Over a delivery robot's goods bay lies a plate that carries half the door mechanism. It sits 832 mm above the floor in a tall, narrow robot, so mass matters. Origin: the door pivot, front positive.

- Below, M5 in four posts: (±158, 0), (±120, -193).
- Above, M5 in the pivot at the origin and in spacers at (0, 145), (±105, -150), (±140, -45).
- Idler pin, M3: (-13.5, -58.5).
- Bolt case, four M3 on a 12 x 24 pattern round (0, 86). Its bolt holds 240 N sideways, at y 109.
- Two rubber door buffers with M4 studs: (-43, 133.2), (-139.4, -12.5).
- Cable bundles, in 15 mm grommets for 20 mm holes: (±50, -187). They're laid in from the rear, one cable at a time, plugs already fitted. The thickest cable is 5 mm.

The door leaves sweep past at radius 173, at the front and sides. The rear skin is at y -203. We make 1,500 robots a year.

Nothing here asks for height or a bend, so the part is a flat laser-cut sheet. In 2 mm aluminium 5052 it weighs about 0.6 kg. Steel of the same thickness would weigh 1.6, high up where it helps the robot to tip.

The outline follows the neighbours. A disc of radius 170 stays 3 mm clear of the door leaves. A tail 280 wide reaches back to y -202, for the rear posts and the cables.

Since the plugs are already on the cables, closed holes would be useless. Each 20 mm grommet hole opens to the rear edge through a slot 8 mm wide, and the cables are laid in sideways.

The M5 holes are 5.5 mm and the M3 holes 3.4. A thread in 2 mm of soft sheet would strip under the buffers, so they get clinch nuts, in 5.4 mm holes. The bolt's 240 N act 23 mm ahead of the middle of its four screws, so one takes at most 240/4 + 240 × 23/(4 × 13.4) = 163 N, and presses on its hole with 163/(3 × 2) = 27 MPa.

The model, in FreeCAD:

```python
"""Roof plate."""

import math
import FreeCAD as App
import Part
from FreeCAD import Vector

WALL = 3
PANEL_SEAT = -206
M3_HOLE = 3.4
M5_HOLE = 5.5
CLINCH_HOLE = 5.4
SHEET = 2
PROFILE = 20
SIDE_POST_X = 158
REAR_POST_X = 120
REAR_POST_Y = PANEL_SEAT + WALL + PROFILE / 2
ROOF_R = 170
TAIL_W = 280
TAIL_Y = -202
TAIL_CORNER_R = 6
LOFT_POSTS = [(0, 145), (-105, -150), (105, -150), (-140, -45), (140, -45)]
LOOM_X = 50
LOOM_Y = -187
LOOM_SLOT = 8
GROMMET_HOLE = 20
LEAF_MID = 29
LEAF_STROKE = 55
MODULE = 1.5
GEAR_TEETH = 60
PINION_TEETH = 20
PINION_SKEW = 1.5  # turns the pair of pinions so that all four wheels mesh with the leaves shut
ARM_W = 44
BOLT_Y = 86
BOLT_PITCH = (12, 24)
DOOR_STOP_R = 140
DOOR_STOP_D = 10
SIDES = (-1, 1)


def polar(r, degrees):
    """x and y at an angle from the front, toward +x."""
    return r * math.sin(math.radians(degrees)), r * math.cos(math.radians(degrees))


def grid(w, h, at=(0, 0)):
    return [(at[0] + i * w / 2, at[1] + j * h / 2) for i in SIDES for j in SIDES]


POSTS = [(s * SIDE_POST_X, 0) for s in SIDES] + [(s * REAR_POST_X, REAR_POST_Y) for s in SIDES]
LOOM = [(s * LOOM_X, LOOM_Y) for s in SIDES]
GEAR_CENTRES = MODULE * (GEAR_TEETH + PINION_TEETH) / 2
PINION_SPLAY = math.degrees(math.asin(MODULE * PINION_TEETH / 2 / GEAR_CENTRES))
IDLER_ANGLE = 180 - PINION_SKEW + PINION_SPLAY
IDLER_AT = polar(GEAR_CENTRES, IDLER_ANGLE)
STOP_LEAD = math.degrees(math.asin((ARM_W + DOOR_STOP_D) / 2 / DOOR_STOP_R))
DOOR_STOPS = {s: [polar(DOOR_STOP_R, s * a) for a in (LEAF_MID - STOP_LEAD, LEAF_MID + LEAF_STROKE + STOP_LEAD)] for s in SIDES}  # -1: the left door's, which stand on this plate; 1: the right door's, which hang from another plate above
BOLT_SCREWS = grid(*BOLT_PITCH, (0, BOLT_Y))


def holes(*groups):
    """Cylinders for round holes, from (diameter, places)."""
    return [Part.makeCylinder(d / 2, SHEET, Vector(x, y, 0)) for d, places in groups for x, y in places]


def tailed(r):
    """The plate's outline: a disc of radius r with a tail to the rear, and a slotted hole for each cable bundle."""
    side = TAIL_W / 2
    join_y = -math.sqrt(r**2 - side**2)
    corner_x = side - TAIL_CORNER_R
    corner_y = TAIL_Y + TAIL_CORNER_R
    bulge = TAIL_CORNER_R * math.sqrt(0.5)

    edges = [
        Part.Arc(Vector(side, join_y, 0), Vector(0, r, 0), Vector(-side, join_y, 0)).toShape(),
        Part.makeLine(Vector(-side, join_y, 0), Vector(-side, corner_y, 0)),
        Part.Arc(Vector(-side, corner_y, 0), Vector(-corner_x - bulge, corner_y - bulge, 0), Vector(-corner_x, TAIL_Y, 0)).toShape(),
    ]
    last = Vector(-corner_x, TAIL_Y, 0)
    for x, y in LOOM:
        left, right = x - LOOM_SLOT / 2, x + LOOM_SLOT / 2
        neck_y = y - math.sqrt((GROMMET_HOLE / 2)**2 - (LOOM_SLOT / 2)**2)
        edges += [
            Part.makeLine(last, Vector(left, TAIL_Y, 0)),
            Part.makeLine(Vector(left, TAIL_Y, 0), Vector(left, neck_y, 0)),
            Part.Arc(Vector(left, neck_y, 0), Vector(x, y + GROMMET_HOLE / 2, 0), Vector(right, neck_y, 0)).toShape(),
            Part.makeLine(Vector(right, neck_y, 0), Vector(right, TAIL_Y, 0)),
        ]
        last = Vector(right, TAIL_Y, 0)
    edges += [
        Part.makeLine(last, Vector(corner_x, TAIL_Y, 0)),
        Part.Arc(Vector(corner_x, TAIL_Y, 0), Vector(corner_x + bulge, corner_y - bulge, 0), Vector(side, corner_y, 0)).toShape(),
        Part.makeLine(Vector(side, corner_y, 0), Vector(side, join_y, 0)),
    ]
    return Part.Face(Part.Wire(edges))


plate = tailed(ROOF_R).extrude(Vector(0, 0, SHEET))
plate = plate.cut(holes((M5_HOLE, POSTS + LOFT_POSTS + [(0, 0)]), (M3_HOLE, BOLT_SCREWS + [IDLER_AT]), (CLINCH_HOLE, DOOR_STOPS[-1])))

result = plate
Part.show(result)
```
